Back plate of a small peristaltic pump head; it ties motor, panel and moving parts together. Positions from the motor axis, heights forward from the motor face, in mm.

- Motor: 22 pilot, four M3 on a 31 square. Panel: four M3 on a 47 square.
- Rotor: 35 across, turning, from height 4.2 forward.
- Hinge pin 3.98 at (-4, -24.5), ending at height 0.3. It carries a swinging bed whose leg starts at 12.2. Knock: 150 N sideways at height 15. Its retaining ring, 7 across, lies at 1.3 to 1.9.
- Steel catch pin 3 x 14 at (-17.5, 24.5), pulled with 25 N at height 10.8.
- Tube holder: sits at height 8, held by an M3 screw at (-23.5, 0). Sideways pushes reach a 5.2 wide slot in it, centred on y = -23.8, round end at x = -13.4.
- Wiped with ethanol; 10,000 a year.

Many bosses and holes on one plate, 10,000 times a year, call for a moulding. ABS is stiff enough at these loads.

- The plate is 57 square: the panel screws' 6.4 counterbores then keep 1.8 of edge. Plate and rim are 2 thick, 8 deep overall.
- A well of 18 radius, 6 deep, clears the rotor and leaves a 2 mm web on the motor.
- The hinge decides the most. A bore through only the 6 mm from ring seat to front face would see 150/24 + 6 x 150 x 10/(4 x 36) = 69 MPa at its edge. A knuckle standing 4 forward makes it 10 long, and the pressure 22 MPa. It is reamed to 4.03.
- A notch in the rim lets the ring slide onto its pin.
- The catch pin is pressed into a 2.95 hole.
- A 5 mm key, 2 high, takes the holder's sideways push. The holder's screw gets a 6.1 hole for a heat-set insert, entered from the back so that the screw pulls it against a shoulder.

The model, in build123d:

```python
"""Base, about the motor's axis. The motor face is at z = 21 and forward is -z, so a height h from that face is z = 21 - h."""

from build123d import *

SIDE, CORNER = 57, 5
SPLIT, BACK = 13, 21  # the base's front and its motor face
WALL = 2
ROOT = 0.5
TAPER, DRAFT = 1, 0.5  # of walls; of ribs and bores
PRESS = 0.05
PANEL_PITCH, PANEL_HOLE, PANEL_BOSS = 47, 4.1, 8.6
MOTOR_PITCH, M3_HOLE, MOTOR_BOSS, PILOT, SEAT_D = 31, 3.4, 7.4, 22.2, 40  # NEMA 17
SCREW_HOLES = [(MOTOR_PITCH, M3_HOLE, 5.8, 2.2), (PANEL_PITCH, PANEL_HOLE, 6.4, 2.6)]  # counterbored for DIN 7984 M3, at the panel with a DIN 433 washer
INSERT_AT = (-23.5, 0)
INSERT_L = 4
INSERT_BOSS = 9
INSERT_HOLE = 6.1
SMALL_HOLE_AT, SMALL_HOLE = (-11.5, -22.8), 2
KEY_AT, KEY_D, KEY_H = (-16, -23.8), 5, 2  # keys the holder against the open bed
STEP_AT, STEP_SIZE = (-20.6, 21.8), (10.2, 7.6)
EJECTOR_D, EJECTOR_DEEP = 4, 0.1
FLOOR_MARKS = [(-10.7, 23), (15.5, 23), (15.5, -23), (-15.5, -23), *[(x, y) for x in (-23, 23) for y in (-15.5, 15.5)]]
SEAT_MARKS = [(-12, 12), (12, 12)]
LEG_X = -4
LEG_Y = 24.5
HINGE = (LEG_X, -LEG_Y)
CATCH = (-17.5, LEG_Y)
HINGE_D = 4
CATCH_D = 3
PIN_BOSS = 7.4
HINGE_SEAT = 19
HINGE_BORE = HINGE_D + 0.03
KNUCKLE_D, KNUCKLE_Z = 7.8, 9  # carries the hinge's bore forward into the bed's leg
UP = (Align.CENTER, Align.CENTER, Align.MIN)


def level(z):
    return Plane.XY.offset(z)


def base_blank():
    """The base as moulded, the hinge's bore still small."""
    floor = SPLIT + WALL
    with BuildPart() as base:
        with BuildSketch(level(SPLIT)):
            RectangleRounded(SIDE, SIDE, CORNER)
        extrude(amount=BACK - SPLIT, taper=TAPER)
        with BuildSketch(level(BACK)):
            RectangleRounded(SIDE - 2 * WALL, SIDE - 2 * WALL, CORNER - WALL)
        extrude(amount=floor - BACK, taper=TAPER, mode=Mode.SUBTRACT)
        fillet(base.faces().filter_by(Plane.XY).sort_by(Axis.Z)[1].edges(), ROOT)
        with BuildSketch(level(floor)), Locations(STEP_AT):
            Rectangle(*STEP_SIZE)  # step in the floor
        extrude(amount=-0.5, mode=Mode.SUBTRACT)
        # motor seat and bosses
        for places, d in (([(0, 0)], SEAT_D), (GridLocations(MOTOR_PITCH, MOTOR_PITCH, 2, 2).locations, MOTOR_BOSS),
                          (GridLocations(PANEL_PITCH, PANEL_PITCH, 2, 2).locations, PANEL_BOSS), ([INSERT_AT], INSERT_BOSS), ([CATCH], PIN_BOSS)):
            with BuildSketch(level(SPLIT + 1)), Locations(*places):
                Circle(d / 2)
            extrude(amount=BACK - SPLIT - 1, taper=TAPER)
        # hinge boss, with a notch in the rim to slide the ring on
        with BuildSketch(level(floor)), Locations(HINGE):
            Circle(PIN_BOSS / 2)
            Rectangle(3, 6, align=(Align.CENTER, Align.MIN))
        extrude(amount=HINGE_SEAT - floor, taper=TAPER)
        with Locations((LEG_X, -SIDE / 2, HINGE_SEAT)):
            Box(8, 6, WALL, align=UP, mode=Mode.SUBTRACT)
        # the holder's key, the hinge's knuckle and the rotor well
        for at, d, height in ((KEY_AT, KEY_D, KEY_H), (HINGE, KNUCKLE_D, SPLIT - KNUCKLE_Z)):
            with BuildSketch(level(SPLIT)), Locations(at):
                Circle(d / 2)
            extrude(amount=-height, taper=TAPER)
        with BuildSketch(level(SPLIT)):
            Circle(SEAT_D / 2 - WALL)
        extrude(amount=BACK - SPLIT - WALL, taper=TAPER, mode=Mode.SUBTRACT)
        # holes for the motor, the panel, the pins and the insert
        for pitch, d, head, sunk in SCREW_HOLES:
            for across, depth in ((d, BACK), (head, -sunk)):
                with BuildSketch(level(SPLIT + sunk)), GridLocations(pitch, pitch, 2, 2):
                    Circle(across / 2)
                extrude(amount=depth, taper=-DRAFT, mode=Mode.SUBTRACT)
        for at, d, z in ((HINGE, HINGE_D - 0.5, KNUCKLE_Z), (INSERT_AT, M3_HOLE, SPLIT), (INSERT_AT, INSERT_HOLE, BACK - INSERT_L)):
            with BuildSketch(level(z)), Locations(at):
                Circle(d / 2)
        extrude(amount=BACK, taper=-DRAFT, mode=Mode.SUBTRACT)
        for at, d in (((0, 0), PILOT), (CATCH, CATCH_D - PRESS), (SMALL_HOLE_AT, SMALL_HOLE)):
            with Locations((*at, BACK)):
                Hole(d / 2)
        # ejector marks
        for z, marks in ((floor, FLOOR_MARKS), (BACK, SEAT_MARKS)):
            with BuildSketch(level(z)), Locations(*marks):
                Circle(EJECTOR_D / 2)
        extrude(amount=-EJECTOR_DEEP, mode=Mode.SUBTRACT)
    return base.part


with BuildPart() as base:
    add(base_blank())
    with Locations((*HINGE, HINGE_SEAT)):
        Hole(HINGE_BORE / 2)  # reamed

result = base.part
```
